We need 60 a year of the heated table that carries a sheet through a slot die coater at up to 160 °C and spreads heat and vacuum under it. From its middle, with x along the travel, it takes a perforated plate, 250 x 150 x 5 mm, whose holes lie at 22 mm pitch out to x ±110, y ±55, and whose face must be the highest; a 2 mm sponge cord seals it, and three clamps 19.5 mm across hold its edge at x 127, y ±77 and x -129, y 0. Below are spacers with M5 screws at x ±130, y ±90, a heater block of 230 x 124 mm on M3 screws, and an M5 vacuum elbow at x -48, y -33; dial gauges slide on the top at y ±97 and are zeroed on pads, 18 mm square and 4 mm thick, in both corners at +x. Each clamp has an M4 screw in its middle, and each pad an M3 screw from below. M3 screws also hold, from below, the heaters' terminal block at x ±15, y -44, a thermal cut-out at x 48 and 72, y -50, and two cable clips at x ±78, y -69. An M4 earth screw passes through the table at x 16, y -90, and an earth strap is bolted to its edge with M4 at x 20, y 110. At each end a tray hangs on three M4 bolts, at y 0 and ±70, 9 mm under the table's top.

Heat has to spread evenly, so the table is aluminium 6061-T6. It is milled on both faces from 20 mm plate to 15 mm, because the gauges need a true top. It is stress relieved before the recess is cut, because the perforated plate lies on that floor.

The recess is 4 mm deep. The 5 mm plate therefore stands 1 mm proud of the table's top, and 11 mm of metal remain below to carry heat sideways. Channels 4 mm wide and 2 mm deep run under all six rows of holes and are joined by three cross channels. The islands between them support the plate against the vacuum. A groove 1.4 mm deep squeezes the 2 mm cord by 30%.

The heater block's M3 holes are 8 mm deep and end under islands, with 3 mm left. Under a channel only 1 mm would remain.

At 220 mm wide, the table reaches 13 mm past the gauges' tracks. Its top is hard anodised against their sliding tips; the underside stays bright, so that it radiates little.

The part in FreeCAD (millimetres):

```python
"""Table. The vacuum plate's surround and base: linked channels between islands, inside a seal."""

import FreeCAD as App
import Part
from FreeCAD import Vector

X, Y, Z = Vector(1, 0, 0), Vector(0, 1, 0), Vector(0, 0, 1)


def both(*sizes):
    """Each size to either side of the middle."""
    return sorted(side * size for size in sizes for side in (-1, 1))


def row(pitch, count, middle=0):
    """Evenly spaced places about a middle."""
    return [middle + pitch * (k - (count - 1) / 2) for k in range(count)]


def grid(xs, ys, zs):
    """Every point that these coordinates give; each is a number or a list."""
    xs, ys, zs = (v if isinstance(v, (list, tuple)) else [v] for v in (xs, ys, zs))
    return [Vector(x, y, z) for x in xs for y in ys for z in zs]


PITCH = {3: 0.5, 4: 0.7, 5: 0.8, 6: 1, 8: 1.25}
CLEARANCE = {3: 3.4, 4: 4.5, 5: 5.5, 6: 6.6, 8: 9}
COUNTERBORE = {3: 6.5, 4: 8, 5: 9.5, 6: 11}
CARRIAGE_TOP = 88
SADDLE_T = 12
SADDLE_TOP = CARRIAGE_TOP + SADDLE_T
SADDLE_HOLE_AT = (-48, -79)
SPACER_H = 14.5
SPACERS = (both(130), both(90))
LEVEL_SHIM = (8.2, 15, 0.5)  # on each spacer; peeled until the plate runs true to the travel
TABLE_L, TABLE_W, TABLE_T = 310, 220, 15
TABLE_BASE = SADDLE_TOP + LEVEL_SHIM[2] + SPACER_H
TABLE_TOP = TABLE_BASE + TABLE_T
PLATE_L = 250
PLATE_W = 150
PLATE_SUNK = 4
INLAY_PLAY, INLAY_R = 0.4, 3.5  # of plate and pads in their recesses
PORT_X = row(22, 11)
PORT_Y = row(22, 6)
DISCS_AT = [(PLATE_L / 2 + 2, y) for y in both(PLATE_W / 2 + 2)] + [(-PLATE_L / 2 - 4, 0)]  # three round clamps hold the plate from above
DISC_RECESS = 20
DISC_SUNK = 2.6
CHANNEL_W, CHANNEL_DEPTH, CHANNEL_LINKS = 4, 2, PORT_X[1::4]
SEAL_PATH = (PLATE_L - 18, PLATE_W - 18, 8)
SEAL_GROOVE = (2.7, 1.4)
VACUUM_PORT = (SADDLE_HOLE_AT[0], PORT_Y[1])
HEAT_SCREWS = grid(both(105), both(44), 0) + grid(both(15), (-22, 44), 0)  # they go into the islands
CUTOUT_AT = (60, -50)
CUTOUT_PITCH = 24
JUNCTION_SCREWS = (both(15), -44)
EARTH_AT = (16, -90)
STRAP_X = 20  # the earth strap from the table's rear edge to the carriage plate's
PAD = 18
PAD_T = 4
PAD_X, PAD_Y = (TABLE_L - PAD) / 2, (TABLE_W - PAD) / 2
TRAY_TOP = TABLE_TOP - 4
TRAY_SCREW_Y, TRAY_SCREW_DOWN = row(70, 3), 5
CLIP_REACH = 7
CLIP_X = both(78)
CLIP_Y = -76


def bore(points, way, d, depth):
    """Flat-bottomed or through holes in a face that looks along way."""
    return [Part.makeCylinder(d / 2, depth, p, -way) for p in points]


def tap(points, way, m, engaged):
    """Blind tapped holes for screws that go in so far: the thread runs on 1.5 pitches, the drill 2 more."""
    core, thread = (m - PITCH[m]) / 2, engaged + 1.5 * PITCH[m]
    deep = thread + 2 * PITCH[m]
    tips = [Part.makeCone(core, 0, 0.6 * core, p - way * deep, -way) for p in points]
    return bore(points, way, m, thread) + bore(points, way, 2 * core, deep) + tips


def clear(points, way, m, through, head=0):
    """Clearance holes for screws, counterbored by head."""
    holes = bore(points, way, CLEARANCE[m], through)
    if head:
        holes += bore(points, way, COUNTERBORE[m], head)
    return holes


def rounded_block(length, breadth, radius, depth, top):
    """A block with rounded upright edges that hangs under the middle of its top."""
    corner = top - Vector(length / 2, breadth / 2, depth)
    block = Part.makeBox(length, breadth, depth, corner)
    return block.makeFillet(radius, [e for e in block.Edges if e.BoundBox.ZLength > depth / 2])


def slot(length, width, depth, top):
    """A round-ended slot along x, its length between the end centres."""
    x, r = length / 2, width / 2
    y, z = top.y, top.z - depth
    outline = Part.Wire([
        Part.LineSegment(Vector(-x, y - r, z), Vector(x, y - r, z)).toShape(),
        Part.Arc(Vector(x, y - r, z), Vector(x + r, y, z), Vector(x, y + r, z)).toShape(),
        Part.LineSegment(Vector(x, y + r, z), Vector(-x, y + r, z)).toShape(),
        Part.Arc(Vector(-x, y + r, z), Vector(-x - r, y, z), Vector(-x, y - r, z)).toShape(),
    ])
    return Part.Face(outline).extrude(Z * depth)


def seal_ring(width, depth, top):
    """The vacuum seal's groove."""
    length, breadth, radius = SEAL_PATH
    outer = rounded_block(length + width, breadth + width, radius + width / 2, depth, top)
    inner = rounded_block(length - width, breadth - width, radius - width / 2, depth, top)
    return outer.cut(inner)


floor = TABLE_T - PLATE_SUNK
table = Part.makeBox(TABLE_L, TABLE_W, TABLE_T, Vector(-TABLE_L / 2, -TABLE_W / 2, 0))

cuts = [rounded_block(PLATE_L + INLAY_PLAY, PLATE_W + INLAY_PLAY, INLAY_R, PLATE_SUNK, Vector(0, 0, TABLE_T))]
cuts += bore([Vector(*at, TABLE_T) for at in DISCS_AT], Z, DISC_RECESS, DISC_SUNK)
cuts += tap([Vector(*at, TABLE_T - DISC_SUNK) for at in DISCS_AT], Z, 4, 7)
for p in grid(TABLE_L / 2, both(TABLE_W / 2), TABLE_T):
    cuts.append(rounded_block(2 * PAD + INLAY_PLAY, 2 * PAD + INLAY_PLAY, INLAY_R, PAD_T, p))
for p in grid(0, PORT_Y, floor):
    cuts.append(slot(PORT_X[-1] - PORT_X[0], CHANNEL_W, CHANNEL_DEPTH, p))
for x in CHANNEL_LINKS:
    corner = Vector(x - CHANNEL_W / 2, PORT_Y[0], floor - CHANNEL_DEPTH)
    cuts.append(Part.makeBox(CHANNEL_W, PORT_Y[-1] - PORT_Y[0], CHANNEL_DEPTH, corner))
cuts.append(seal_ring(*SEAL_GROOVE, Vector(0, 0, floor)))
cuts += bore([Vector(*VACUUM_PORT, 0)], -Z, 5, floor)  # M5 port
cuts += clear(grid(PAD_X, both(PAD_Y), 0), -Z, 3, TABLE_T, head=2.5)
cuts += tap(grid(*SPACERS, 0), -Z, 5, 8.5)
cuts += tap(HEAT_SCREWS, -Z, 3, 5.5)
for screws in (JUNCTION_SCREWS, (row(CUTOUT_PITCH, 2, CUTOUT_AT[0]), CUTOUT_AT[1]), (CLIP_X, CLIP_Y + CLIP_REACH)):
    cuts += tap(grid(*screws, 0), -Z, 3, 5.5)
earth = Vector(*EARTH_AT, TABLE_T)
earth_hole, earth_sink = CLEARANCE[4] / 2, 2.24 * 4 / 2 + 0.2
cuts += clear([earth], Z, 4, TABLE_T)
cuts.append(Part.makeCone(earth_sink, earth_hole, earth_sink - earth_hole, earth, -Z))
for side in (-1, 1):
    cuts += tap(grid(side * TABLE_L / 2, TRAY_SCREW_Y, TRAY_TOP - TRAY_SCREW_DOWN - TABLE_BASE), X * side, 4, 7.5)
cuts += tap([Vector(STRAP_X, TABLE_W / 2, TABLE_T / 2)], Y, 4, 7)

for tool in cuts:
    table = table.cut(tool)

result = table.removeSplitter()
Part.show(result)
```
